If a robot's elbow runs away at full speed and load, this part must stop it once and then be replaced. It sits on the end of a steel arc on the upper arm, over a tenon 17.2 × 7.4 mm and 3 mm long, centred 88 mm from the joint's axis. The elbow's lug arrives 22.2 mm from the tenon's shoulder, with its face tilted 7.25° from square so that the gap widens outward; a separate 1.5 mm rubber pad takes part of that length. The upper arm and the elbow pass 7 mm either side of the tenon's middle plane. The blow brings 103 J while 1.9 kN of weight keeps pushing, and the arc's screws shear at about 58 kN. Each robot has one at both ends of the travel, so 800 are made a year.

A rubber block of 20 × 10 × 17 mm would have to take 30 J per cubic centimetre, far more than rubber can. Steel that folds can do it, at a nearly steady force.

A 20 × 10 × 1.2 mm box tube in soft S235 slips over the tenon with 0.1 to 0.2 mm of play a side, for bonding, and clears both links by 2 mm. Its mean folding force is about 13 × 320 MPa × 1.2^(5/3) × 13.8^(1/3) = 13.5 kN. Against 1.9 kN of weight it stops the elbow in 103 / (13.5 − 1.9) = 8.9 mm, and about 17 mm stand free beyond the tenon. The first peak, 64 mm² × 340 MPa = 22 kN, stays well below what the screws bear. These are estimates, to be confirmed by crushing samples.

The tube is sawn from stock. One end is mitred at 7.25°, which makes it 19.4 mm long on the inner side and 22.0 mm on the outer, so the lug lands flat.

The model, in FreeCAD:

```python
"""J3 buffer."""

import math

import FreeCAD as App
import Part
from FreeCAD import Vector

J3_STOP = {"inner": 77, "outer": 99, "buffer": 14.5, "tube": (20, 10, 1.2)}  # buffer: degrees; tube: width, height, wall
BUFFER_CORNER = 0.4
BUFFER_PAD = 1.5


def rounded(width, height, radius, thickness):
    """A block centred on the z axis, with its upright edges rounded."""
    block = Part.makeBox(width, height, thickness, Vector(-width / 2, -height / 2, 0))
    upright = [e for e in block.Edges if e.BoundBox.ZLength > thickness / 2]
    return block.makeFillet(radius, upright)


def buffer_face(stop):
    """The mitred end of a buffer, under its pad."""
    chord = (stop["inner"] + stop["outer"]) * math.sin(math.radians(stop["buffer"] / 2))
    tilt = App.Rotation(Vector(0, 1, 0), -stop["buffer"] / 2)
    return App.Placement(Vector(0, 0, chord) + tilt.multVec(Vector(0, 0, -BUFFER_PAD)), tilt)


stop = J3_STOP

width, height, wall = stop["tube"]
tube = rounded(width, height, wall + BUFFER_CORNER, 40)
tube = tube.cut(rounded(width - 2 * wall, height - 2 * wall, BUFFER_CORNER, 40))

# Everything above the mitred end
waste = Part.makeBox(80, 40, 40, Vector(-40, -20, 0))
waste.Placement = buffer_face(stop)

result = tube.cut(waste)
Part.show(result)
```
